Design the ankle's spring for an unpowered walking and swimming foot, 50 a year. It joins the pylon's adapter to a sole blade and flexes at every step.

Datum: the pylon's axis, heights along it from the floor. The adapter sits at height 57, is 36.4 mm across and runs 32 ahead; it has an M10 stud on the axis and a 5 mm dowel 13 ahead, standing 6 out. The blade's seat is at height 12, from 30 to 90 ahead, with M6 screws at 64 and 81. Under the heel, a cushion's top is at height 15.

A rubber block, 36 wide, 37 long and 14 thick, is glued to the spring, centred 36.5 ahead. Two M5 screws through the spring, 14.5 apart at 45.5 ahead, stand in the block's holes and keep it from walking out. It must clear what lies below by 1.5 mm, and takes 1.6 kN at push-off.

A step puts 1280 N on the blade's tail at 42 behind, then 1230 N at 120 ahead; once, 4025 N there. The heel's skin leaves 43 mm behind the axis in the middle, but 38 at 18 to the side. It gets wet with salt water.

A U lying on its side flexes without a pivot, so sand and salt have nothing to jam. It is milled from glass-cloth epoxy laminate, grade G-10, with the plies on edge. Each ply then holds the whole U, and bending can't peel one ply from the next.

The spring is 36 mm wide. Its upper arm is 13 thick, the lower one 16.5 on the blade and 13.5 over the cushion, and the bend 17.5. A step makes 1230 N × 152 mm = 187 N m there, and the rubber block takes back about 1.6 kN × 69 mm = 110. The other 77 N m is 47 MPa as a straight beam, and more at the tight inner radius. The thinner upper arm works harder: 15 mm behind the axis it bears 1230 N × 135 mm − 1.6 kN × 51.5 mm = 84 N m, or about 83 MPa, and more beside the stud's hole. Heel strike bends it the other way there, with 1280 N × 27 mm = 35 N m. At the single overload I estimate up to 250 MPa against 340; that and the life under repeated steps need a test. The 340 holds for epoxy: glass cloth in phenolic has only about 140 and would break. Part of the bend is pulled at 45° to warp and weft, where the cloth holds about half as much, so watch the bend in that test too.

The arms stand 15.5 mm apart: the block and its 1.5 mm of clearance. The stud's nut also goes in this gap, so no hole weakens the lower arm under the pylon. Both outer edges of the bend are bevelled by 5 mm to clear the heel.

The part in build123d (millimetres):

```python
"""Ankle spring. Its plies stand on edge, so that each holds the whole U, and no hole is drilled in the bend."""

from build123d import *

KEEL_TOP, KEEL_W = 57, 36
UPPER_ARM_T, BEND_T, LOWER_ARM_T = 13, 17.5, 16.5
BEND_Y, BEND_Z, BEND_RUN, ARM_BLEND = 20, 15, 14, 80  # the lower arm runs level into the bend, with its underside at BEND_Z
BEND_BEVEL, BEVEL_SHIFT = 5, 7  # bevels behind the bend leave room for the shell's heel; their centre lies forward, so that they run out before the arms
NOSE_ROOT_Y, NOSE_FLAT_Y, NOSE_Y, NOSE_T, NOSE_BLEND = -32, -38, -56, 9, 8
LOWER_ARM_Y, ARM_END_R = -90, 2
PAD_Z, PAD_Y = 12, -30  # the arm lies on the blade in front of PAD_Y
ARM_Z, GAP_Z = KEEL_TOP - UPPER_ARM_T, PAD_Z + LOWER_ARM_T
BEND_R = (KEEL_TOP - BEND_Z) / 2
KEEL_BOLTS_Y = (-64, -81)
PEG_D = 5
PEG_PITCH = 14.5
PEG_Y = -45.5
FOOT_BOLT_HOLE = 10.5
DOWEL_L = 12
DOWEL_Y = -13
DOWEL_DEPTH = 6
DOWEL_SLIP = 5.1
M6_CLEAR = 6.6


def bend_bevels(y, z, play=0):
    """The level section of both bevels behind a bend with its centre at y, z, and the axis that they run round."""
    side, back, deep = KEEL_W / 2 + play, y + BEND_R + play, BEND_BEVEL + play / 2
    with BuildSketch(Plane.XY.offset(z), mode=Mode.PRIVATE) as section:
        Polygon((side + 1, back - deep - 1), (side + 1, back + 1), (side - deep - 1, back + 1), align=None)
        mirror(about=Plane.YZ)
    return section.sketch, Axis((0, y - BEVEL_SHIFT, z), (1, 0, 0))


def ankle_spring_side():
    run_y, inner_r = BEND_Y - BEND_RUN, (ARM_Z - GAP_Z) / 2
    inner_y = BEND_Y + BEND_R - BEND_T - inner_r
    with BuildSketch(mode=Mode.PRIVATE) as side:
        with BuildLine():
            Line((BEND_Y, KEEL_TOP), (NOSE_ROOT_Y, KEEL_TOP))
            FilletPolyline((NOSE_ROOT_Y, KEEL_TOP), (NOSE_FLAT_Y, ARM_Z + NOSE_T), (NOSE_Y, ARM_Z + NOSE_T), radius=NOSE_BLEND)
            Polyline((NOSE_Y, ARM_Z + NOSE_T), (NOSE_Y, ARM_Z), (inner_y, ARM_Z))
            ThreePointArc((inner_y, ARM_Z), (inner_y + inner_r, GAP_Z + inner_r), (inner_y, GAP_Z))
            Polyline((inner_y, GAP_Z), (LOWER_ARM_Y, GAP_Z), (LOWER_ARM_Y, PAD_Z))
            FilletPolyline((LOWER_ARM_Y, PAD_Z), (PAD_Y, PAD_Z), (run_y, BEND_Z), (BEND_Y, BEND_Z), radius=ARM_BLEND)
            ThreePointArc((BEND_Y, BEND_Z), (BEND_Y + BEND_R, BEND_Z + BEND_R), (BEND_Y, KEEL_TOP))
        make_face()
        fillet([v for v in side.vertices() if v.X < NOSE_Y + 1], ARM_END_R)
    return side.sketch


side, (bevels, axis) = ankle_spring_side(), bend_bevels(BEND_Y, BEND_Z + BEND_R)
with BuildPart() as spring:
    extrude(Plane.YZ * side, amount=KEEL_W / 2, both=True)
    revolve(bevels.rotate(axis, -90).faces(), axis, 180, mode=Mode.SUBTRACT)
    with Locations((0, 0, KEEL_TOP)):
        Hole(FOOT_BOLT_HOLE / 2, UPPER_ARM_T + 1)
        with Locations((0, DOWEL_Y, 0)):
            Hole(DOWEL_SLIP / 2, DOWEL_L - DOWEL_DEPTH + 0.5)  # blind, so that the dowel can't drop out
    with Locations(*[(0, y, PAD_Z) for y in KEEL_BOLTS_Y]):
        Hole(M6_CLEAR / 2)
    with Locations((0, PEG_Y, ARM_Z + NOSE_T)), GridLocations(PEG_PITCH, 0, 2, 1):
        Hole(PEG_D / 2, NOSE_T + 1)  # M5

result = spring.part
```
